To take a lens off a camera, the user presses this part with up to 5 N, and it draws back a sprung 2 mm steel pin whose axis lies 7.5 mm from the finger opening's centre. Measured back from the mount face with the pin flush, the pin's 3.6 mm collar has its front at 9.0 mm, the body's outer surface is at 4.0 and its inner face at 6.0, and the opening is 6.4 mm across; on the pin's far side the lens throat's wall stands 2.8 mm from the pin's axis. The pin moves 1.2 mm forward from this position, where this part must stop it against the body's inner face, and 0.3 mm back, where the part must still be felt above the surface; 100,000 a year are needed.

A round key for the finger and a flat arm to the pin make one black PC-ABS moulding, from a plain open-and-shut tool.

The arm lies from 7.2 to 9.0 mm, against the collar, and is glued to the pin through a 2.1 mm bore. Its front face is 1.2 mm from the body's inner face, so it ends the forward stroke. It reaches 2.3 mm past the pin's axis, clear of the throat.

The key is 6 mm across, with 0.2 mm of play around it. Its top is at 3.5 mm and still stands 0.2 mm proud when fully pressed. A 3.2 mm hollow from behind leaves walls of about 1.4 mm, so the thick key does not sink.

The arm is 4.6 mm wide and 1.8 mm thick. Across the bore, 5 N at 7.5 mm gives at most 28 MPa.

The part in OpenSCAD (millimetres):

```openscad
// Lock button.

$fn = 96;

WALL = 1.2;
PLAY = 0.2;
BOND = 0.1;
DRAFT = 0.6;
FRONT = 4;
SKIN = 0.8;
FLOOR = FRONT + SKIN + WALL;
LOCK_D = 2;
LOCK_STROKE = 1.2;
LOCK_ARM = 7.5;
LOCK_KEY = 6;
COLLAR_Z = [9, 9.8];
LOCK_SPARE = 0.3;

eps = 0.01;

module arm() {
    translate([0, (2.3 - LOCK_ARM) / 2, FLOOR + LOCK_STROKE])
        linear_extrude(COLLAR_Z[0] - FLOOR - LOCK_STROKE)
            offset(r = 2) offset(delta = -2)
                square([4.6, LOCK_ARM + 2.3], center = true);
}

// the key and its recess narrow towards the front
module key() {
    r = 0.5;
    steps = 24;
    bottom = FRONT - PLAY - LOCK_SPARE;
    // centre of the rounding, tangent to the bottom and the drafted side
    z = bottom + r;
    x = LOCK_KEY / 2 - (COLLAR_Z[0] - z) * tan(DRAFT) - r / cos(DRAFT);

    translate([0, -LOCK_ARM, 0])
        rotate_extrude()
            polygon([
                [0, bottom],
                for (i = [0:steps])
                    let (a = -90 + (90 - DRAFT) * i / steps)
                        [x + r * cos(a), z + r * sin(a)],
                [LOCK_KEY / 2, COLLAR_Z[0]],
                [0, COLLAR_Z[0]]
            ]);
}

module recess() {
    r = (LOCK_KEY - 2.8) / 2;
    depth = COLLAR_Z[0] - (FRONT + WALL);

    translate([0, -LOCK_ARM, FRONT + WALL])
        cylinder(h = depth + eps, r1 = r - depth * tan(1), r2 = r + eps * tan(1));
}

module pin_hole() {
    translate([0, 0, FLOOR])
        cylinder(h = COLLAR_Z[0] - FLOOR + eps, d = LOCK_D + BOND);
}

difference() {
    union() {
        arm();
        key();
    }
    recess();
    pin_hole();
}
```
